A gearmotor drives the sideways hip joint of a walking robot through one spur stage of 5:1. This is the stage's small gear; two a year. Distances run from the motor's front face.

- Shaft: 4 mm with a flat, 3.5 mm across it, ending at 14 mm.
- Four screw heads, 4.5 mm across, stand on a 17 mm circle up to 4.5 mm.
- Wheel: acetal, 50 teeth, module 1, 20 degrees, no profile shift, at 30.4 mm centres. Its face runs from 8.5 to 23.5 mm.
- A fixed bush of 6 mm bore, from 25.6 to 30 mm, can support the far end.
- Torque: 0.93 N m standing on one leg, 1.2 N m at peak, in both directions. Play at the joint spoils the walk.

A reduction of 5:1 on 50 teeth means 10 teeth. Unshifted, so few would be undercut, and the centres would be 30 mm. A shift of 0.4 answers both: it thickens the roots and gives 30.4.

The teeth are 16.5 mm wide and overlap the wheel at both ends. Most of that mesh lies past the shaft's tip, so the pinion continues as a 5.96 mm journal, 6 mm long, that runs in the bush.

It is C45, turned and hobbed. Journal, rim and pilot hole are cut in one chucking to run true. A D-shaped bore, broached 12 mm long, carries the torque on the shaft's flat. Retaining compound takes up its 0.02 mm of play, and an M3 set screw only stops it from sliding. Beyond the D the bore is drilled clear at 4.1 mm. The 8 mm hub passes between the motor's screw heads.

The model, in CadQuery:

```python
"""Roll pinion. The hub's end lies on z = 0, 2.5 mm in front of the motor's face; the journal points to +z."""

from math import acos, cos, pi, radians, sin, sqrt, tan
import cadquery as cq

BREAK = 0.3  # lead-in on turned ends
MODULE, PRESSURE, SHIFT = 1, 20, 0.4
PINION_TEETH = 10
PINION_D = 12.7
PINION_HUB = 8
PINION_BACKLASH = 0.09
PINION_SEAT_L, PINION_FLAT_PLAY, PINION_RELIEF, DRILL_POINT = 12, 0.02, 4.1, 118  # a D bore over the shaft's length, drilled clear beyond it
ROLL_PINION_FACE, ROLL_PINION_HUB_L, ROLL_SET_SCREW = 16.5, 5.5, 3
AXLE = 6
AXLE_PLAY = 0.04
MOTOR_SHAFT = 4
MOTOR_FLAT = 3.5
JOURNAL_L = 6


def toothed(plane, teeth, shift, outside, backlash):
    """An involute wheel with a tooth on +x."""
    pitch, alpha = MODULE * teeth / 2, radians(PRESSURE)
    base, root, tip = pitch * cos(alpha), pitch - MODULE * (1.25 - shift), outside / 2
    thick = MODULE * (pi / 2 + 2 * shift * tan(alpha)) - backlash

    def flank(r):
        a = acos(min(base / r, 1))
        return thick / (2 * pitch) + tan(alpha) - alpha - tan(a) + a

    def polar(r, a):
        return r * cos(a), r * sin(a)

    step = 2 * pi / teeth
    radii = [base + (tip - base) * f for f in (0, 0.15, 0.4, 0.7, 1)]
    wheel = plane.moveTo(*polar(root, -flank(base)))
    for k in range(teeth):
        rise = [polar(r, k * step - flank(r)) for r in radii]
        fall = [polar(r, k * step + flank(r)) for r in reversed(radii)]
        wheel = (
            wheel.lineTo(*rise[0])
            .spline(rise[1:], includeCurrent=True)
            .threePointArc(polar(tip, k * step), fall[0])
            .spline(fall[1:], includeCurrent=True)
            .lineTo(*polar(root, k * step + flank(base)))
            .threePointArc(polar(root, (k + 0.5) * step), polar(root, (k + 1) * step - flank(base)))
        )
    return wheel.close()


def pinion_bore():
    """The D of the motor's shaft, with its flat at +x."""
    radius = MOTOR_SHAFT / 2
    flat = MOTOR_FLAT + PINION_FLAT_PLAY - radius
    half = sqrt(radius**2 - flat**2)
    return cq.Workplane("XY").moveTo(flat, -half).threePointArc((-radius, 0), (flat, half)).close()


hub = ROLL_PINION_HUB_L
face = ROLL_PINION_FACE
set_screw = ROLL_SET_SCREW
journal = JOURNAL_L

mouth, relief = MOTOR_SHAFT / 2 + BREAK, PINION_RELIEF / 2
point = relief / tan(radians(DRILL_POINT / 2))
end = PINION_SEAT_L + face + journal

wheel = toothed(
    cq.Workplane("XY", origin=(0, 0, hub)), PINION_TEETH, SHIFT, PINION_D, PINION_BACKLASH
).extrude(face)
pinion = (
    wheel.union(cq.Workplane("XY").circle(PINION_HUB / 2).extrude(hub))
    .union(cq.Workplane("XY", origin=(0, 0, hub + face)).circle((AXLE - AXLE_PLAY) / 2).extrude(journal))
    .faces(">Z").edges().chamfer(BREAK)
    .faces("<Z").edges().chamfer(BREAK)
)

lead_in = cq.Workplane("XZ").polyline([(0, 0), (mouth, 0), (0, mouth)]).close().revolve()
clearance = (
    cq.Workplane("XZ")
    .polyline([(0, PINION_SEAT_L - point), (relief, PINION_SEAT_L), (relief, end), (0, end)])
    .close()
    .revolve()
)
screw_hole = (
    cq.Workplane("YZ", origin=(PINION_HUB / 2, 0, hub / 2))
    .circle(set_screw / 2)
    .extrude(-PINION_HUB / 2)
)

result = (
    pinion.cut(pinion_bore().extrude(PINION_SEAT_L))
    .cut(lead_in)
    .cut(clearance)
    .cut(screw_hole)
)
```
